A robot's forearm hinges on this pin. Measured both ways from the elbow's middle plane, an aluminium lever with a 19.99 mm bore fills the space out to 24 mm, separate spacers reach from there to 34 mm, and ball bearings 20 x 42 x 12 from 34 to 46 mm; closed caps leave room out to 55 mm. The pin turns with the lever and must clamp the whole row endwise without play, and it goes in from one side. In the worst case one bearing carries 4.2 kN. The joint is indoors and greased for life. One per arm, 200 a year.

Bearing and lever are 16 mm apart, from the bearing's middle to the lever's face. There 4.2 kN gives 67 N m, and in a solid 20 mm pin about 86 MPa. C45 carries that with ease, so size follows the bearings.

The pin is turned, then ground to 20.012 mm. That is a light press in the bearings and 0.022 mm tight in the lever, so nothing creeps as the load reverses.

A head 26 mm across and 3 mm thick holds one bearing's inner ring and stays clear of the outer one. At the other end an M8 thread, 16 mm deep, takes a screw with a heavy washer. The row is 92 mm long and the shank 91.7, so the washer presses on the bearing and not on the pin's end. The drilled hole stops 2 mm short of the lever's face, where bending is greatest. The end has a 1 mm chamfer to start the press.

CAD program (CadQuery, mm):

```python
"""Elbow pin. z = 0 is the head's underside, 46 mm from the elbow's middle plane; the shank runs toward -z, through that plane."""

import math
import cadquery as cq

PRESS = 0.012
NIP = 0.3  # the shank ends so far short of the row, so that the washer bears on the bearing's ring at any width within its tolerance
LEAD = 0.5  # chamfer on the head's rim
PITCH = {3: 0.5, 4: 0.7, 5: 0.8, 6: 1, 8: 1.25, 10: 1.5, 12: 1.75}
POINT = 140  # drill point
BALL_6004 = {"bore": 20, "outer": 42, "width": 12}
PIVOT_BEARING = 34  # inner face of the pivot bearings
PIVOT_OUT = PIVOT_BEARING + BALL_6004["width"]
PIN_HEAD = 26
PIN_HEAD_THICK = 3


def point_of(diameter):
    return diameter / 2 / math.tan(math.radians(POINT / 2))


def tapped(size, depth):
    """Blind thread from z = 0 upward, drilled two pitches deeper."""
    drill = round(size - PITCH[size], 1)
    bottom = depth + 2 * PITCH[size]
    return (
        cq.Workplane("XZ")
        .polyline([
            (0, 0),
            (size / 2, 0),
            (size / 2, depth),
            (drill / 2, depth),
            (drill / 2, bottom),
            (0, bottom + point_of(drill)),
        ])
        .close()
        .revolve(360, (0, 0), (0, 1))
    )


diameter = BALL_6004["bore"] + PRESS
length = 2 * PIVOT_OUT - NIP

shank = cq.Workplane("XY").circle(diameter / 2).extrude(-length).faces("<Z").chamfer(1)
head = cq.Workplane("XY").circle(PIN_HEAD / 2).extrude(PIN_HEAD_THICK).faces(">Z").chamfer(LEAD)
pin = shank.union(head).cut(tapped(8, 16).translate((0, 0, -length)))

result = pin
```
